Each sprung drive wheel of a 75 kg indoor robot hangs on a swing arm, and this part holds the arm's pivot on the chassis. The pivot is a shoulder screw with a 12 mm shoulder and an M10 thread that reaches 16 past the shoulder; its axis lies level, 34 above the 4 mm chassis plate. The plate has two 6.6 holes, 26 apart, centred under that axis and in line across it. The arm runs against the part's outer face, with its middle 15 from that face and 27.5 from the row of holes. Spring, drive and braking load the pivot with up to 160 N downward and 80 N level, along the row of holes. The wheel's middle stands 42 outside the arm's, so the floor's push also twists the pivot, outer end up, with up to 7 N m, and the 80 N turn it level with 80 x 42 = 3360 N mm. Indoor use, 80 a year.

The load is small, but the screw must stay tight and square, because its shoulder seats on a ring only 1 mm wide. I take mild steel, which holds an M10 thread well and bears about 490 N/mm² under a screw. The ring has 35 mm², so the screw is tightened to 20 N m only, with thread lock: it then pulls about 10 kN and presses with 290 N/mm². The wheel's twist adds or takes away under 100, so the ring neither yields nor opens. An M10's usual 50 N m would crush it.

The block is a length of bright flat bar, 40 x 25, sawn and faced to 48 high. Only the foot needs facing, since it sets the pivot's height and squareness. The M10 hole goes right through the 25, more than the screw's 16, and leaves 9 mm of steel above it.

Two M6 threads enter the foot 14 deep. Their drillings end at 17, well under the pivot hole, which begins at 29. The 160 N act 15 outside the face and tip the block about its foot's outer edge, 12.5 from the screws: 160 x 15 / 12.5 = 192 N, shared by two. The wheel's twist tips it the other way, about the inner edge, also 12.5 from the screws, and is the worse: 7000 / 12.5 = 560 N, shared by two. The 80 N at 34 high add 80 x 34 / 33 = 82 N to one of them. It sees at most 280 + 82 = 362 N, little for an M6. The 80 N also turn the block on the plate, with 80 x (27.5 + 42) = 5560 N mm, or 214 N across each screw, which their grip holds. Zinc plating keeps rust off.

The part in build123d (millimetres):

```python
"""Pivot block."""

from build123d import *

CHASSIS_Z, CHASSIS_T = 47, 4
FLOOR = CHASSIS_Z + CHASSIS_T
WHEEL_R = 85
PIVOT_BLOCK = (40, 25, 48)
PIVOT_SCREWS = 26
PIVOT_THREAD = 14
PITCH = {3: 0.5, 4: 0.7, 5: 0.8, 6: 1, 8: 1.25, 10: 1.5}
CORE = {3: 2.5, 4: 3.3, 5: 4.2, 6: 5, 8: 6.8, 10: 8.5}
LOW, HIGH = (Align.CENTER, Align.CENTER, Align.MIN), (Align.CENTER, Align.CENTER, Align.MAX)
DOWN = (0, 0, -1)
SHELF = (0, 1, 0)


def seat(point, way):
    """A place whose z points that way."""
    return Plane(origin=point, z_dir=way).location


def bore(points, way, d, depth):
    """Holes that enter a face which looks that way."""
    with Locations(*[seat(p, way) for p in points]):
        Cylinder(d / 2, depth, align=HIGH, mode=Mode.SUBTRACT)


def tapped(points, way, d, depth):
    """Blind threads, drilled three pitches deeper."""
    bore(points, way, d, depth)
    bore(points, way, CORE[d], depth + 3 * PITCH[d])


with BuildPart() as block:
    Box(*PIVOT_BLOCK, align=LOW)
    bore([(0, PIVOT_BLOCK[1] / 2, WHEEL_R - FLOOR)], SHELF, 10, PIVOT_BLOCK[1])
    tapped([(s * PIVOT_SCREWS / 2, 0, 0) for s in (-1, 1)], DOWN, 6, PIVOT_THREAD)

result = block.part
```
